Four light fibres on a prosthetic forearm start from a small circuit board. This housing holds both. Sizes count from the middle of its base; x runs to the wrist.
- Forearm: a flat seat with pilots for 2.2 mm screws at x = -27 and 13, an opening for the fibres of 9 x 18 mm at x = 29, and a 5 mm hole for the leads at (-31, 8).
- Board: 24 x 24 x 0.8 mm, two 2.4 mm holes 17 mm apart and 8 mm behind its middle. Four LEDs at 5 mm pitch shine forward over its front edge, 0.5 mm above its top.
- Fibres: 1 mm, each held square in front of its LED.
- A separate cover is screwed to one long side with 2.2 mm screws, and comes off for service.
- Room: 74 x 34 mm, and 17 mm high with the cover.
- Indoor use; ten a year.

The box is an open tray, 71 x 31 mm with 1.6 mm walls, so the board, its screws and those into the forearm go in from above. It is printed in PETG with the open side up, and its floor lies flat on the bed.

The important feature is a cross wall 3 mm thick with four 1.5 mm holes. It stands 0.4 mm ahead of the board's edge. The holes lie 7.7 mm above the base, which is the board's seat at 6.4 mm plus 0.8 mm of board and 0.5 mm to the LEDs. Each fibre therefore faces its own LED.

Two posts carry the board. The screws into the forearm stand clear of it, one behind and one ahead. Two blocks inside one long wall take the cover's screws, because 1.6 mm of wall would hold no thread. The end walls rise in an arch from 9.5 to 13 mm and carry the cover.

The part in build123d (millimetres):

```python
"""Light box."""

from build123d import *

SMALL_PILOT = 1.8
SMALL_CLEAR = 2.4
BOARD_THICK = 0.8
FIBRE_D = 1
BOX_LONG, BOX_WIDE, BOX_HIGH, BOX_ARCH, BOX_WALL = 71, 31, 9.5, 3.5, 1.6
BOX_SCREWS, COVER_SCREWS, COVER_SCREW_Z = (-27, 13), (-24, 24), 6.5
LIGHT_BOARD_AT = (-9, 0, 6.4)
LIGHT_HOLES = ((-8, -8.5), (-8, 8.5))
LED_PITCH = 5
LED_Z = 0.5
HOLDER_AT, FIBRE_EXIT, LIGHT_LEAD_AT = 3.4, 29, (-31, 8)
UP, DOWN = (Align.CENTER, Align.CENTER, Align.MIN), (Align.CENTER, Align.CENTER, Align.MAX)


def rod(start, end, d):
    way = Vector(end) - Vector(start)
    return Solid.make_cylinder(d / 2, way.length, Plane(start, z_dir=way))


def arch(y0, y1, rise, x0, x1):
    """A bar along x under the arch of the light box, raised by rise."""
    radius = (BOX_WIDE / 2) ** 2 / (2 * BOX_ARCH) + BOX_ARCH / 2
    with BuildPart() as bar:
        with BuildSketch(Plane.YZ.offset(x0)):
            with Locations((0, BOX_HIGH + BOX_ARCH - radius)):
                Circle(radius + rise)
            with Locations(((y0 + y1) / 2, 0)):
                Rectangle(y1 - y0, 30, align=(Align.CENTER, Align.MIN), mode=Mode.INTERSECT)
        extrude(amount=x1 - x0)
    return bar.part


def cover_screw_frames():
    return [Pos(x, -BOX_WIDE / 2, COVER_SCREW_Z) * Rot(90, 0, 0) for x in COVER_SCREWS]


def light_board_frames():
    return [Pos(LIGHT_BOARD_AT) * Pos(hole) for hole in LIGHT_HOLES]


LED_YS = [LED_PITCH * (k - 1.5) for k in range(4)]
LED_HEIGHT = LIGHT_BOARD_AT[2] + BOARD_THICK + LED_Z

with BuildPart() as box:
    add(arch(-BOX_WIDE / 2, BOX_WIDE / 2, 0, -BOX_LONG / 2, BOX_LONG / 2))
    with Locations((0, 0, BOX_WALL)):
        Box(BOX_LONG - 2 * BOX_WALL, BOX_WIDE - 2 * BOX_WALL, 20, align=UP, mode=Mode.SUBTRACT)
    # the wall that holds the fibres in front of the LEDs
    with Locations((HOLDER_AT + 1.5, 0)):
        Box(3, BOX_WIDE, BOX_HIGH, align=UP)
    add([rod((HOLDER_AT, y, LED_HEIGHT), (HOLDER_AT + 3, y, LED_HEIGHT), FIBRE_D + 0.5) for y in LED_YS], mode=Mode.SUBTRACT)
    with Locations(*light_board_frames()):
        Cylinder(2.4, LIGHT_BOARD_AT[2], align=DOWN)
        Cylinder(SMALL_PILOT / 2, LIGHT_BOARD_AT[2], align=DOWN, mode=Mode.SUBTRACT)
    with Locations([(x, -BOX_WIDE / 2, 0) for x in COVER_SCREWS]):
        Box(5.4, 6.5, BOX_HIGH, align=(Align.CENTER, Align.MIN, Align.MIN))
    with Locations(*cover_screw_frames()):
        Cylinder(SMALL_PILOT / 2, 6.5, align=DOWN, mode=Mode.SUBTRACT)
    with Locations([(x, 0, 0) for x in BOX_SCREWS]):
        Cylinder(SMALL_CLEAR / 2, 2 * BOX_WALL, mode=Mode.SUBTRACT)
    with Locations((FIBRE_EXIT, 0)):
        Box(9, 18, 2 * BOX_WALL, mode=Mode.SUBTRACT)
    with Locations(LIGHT_LEAD_AT):
        Cylinder(2.5, 2 * BOX_WALL, mode=Mode.SUBTRACT)

result = box.part
```
